When a robot's base axis runs past its range, an aluminium lug on the turning part meets a fixed steel block. We want a pad on each of the block's two flanks to soften that: two an arm, 3,000 a year.

Datum: midway between two M5 threads in the flank, which stand at x = ±8 (x vertical), y pointing away from the turning axis. The pad is held by shoulder screws with a Ø6 × 8 shoulder and a Ø10 head, 4.5 high. The flank is free over x = ±20 and from y = −23.6 to 15.6.

The lug's face arrives flat. It covers the inner part of the flank, up to y = −8, and meets about 37 mm of its height. At the drive's peak torque it pushes with 1,225 N m / 0.154 m = 8 kN. Grease may reach the pad.

The lug lands flat on a small area, so the pad can be a plain slab. NBR sheet withstands grease and is cut with a steel rule die, outline and holes in one stroke.

The pad is 40 × 37 × 8 mm with 2 mm corners. Its thickness equals the screws' shoulder, so tightening them does not squeeze the rubber. The two Ø6 holes fit the shoulders. The pad is set 3 mm toward the turning axis from the screws, because that is where the lug strikes. The heads reach in to y = −5, so the lug passes them by 3 mm and touches only rubber.

Contact is about 500 mm², so 8 kN means 16 MPa, which squeezes the rubber hard. The pad therefore cushions a run-on at jog speed only. In a harder hit the steel block behind it takes the load.

The model, in build123d:

```python
"""J1 buffer."""

from build123d import *

J1_BUFFER_SIZE, J1_BUFFER_T, J1_BUFFER_MID, J1_BUFFER_SCREWS = (40, 37), 8, -3, [(-8, 0), (8, 0)]
SHOULDER_SCREW = (6, 5, 8, 10, 4.5)

with BuildPart() as buffer:
    with BuildSketch():
        with Locations((0, J1_BUFFER_MID)):
            RectangleRounded(*J1_BUFFER_SIZE, 2)
        with Locations(J1_BUFFER_SCREWS):
            Circle(SHOULDER_SCREW[0] / 2, mode=Mode.SUBTRACT)
    extrude(amount=J1_BUFFER_T)

result = buffer.part
```
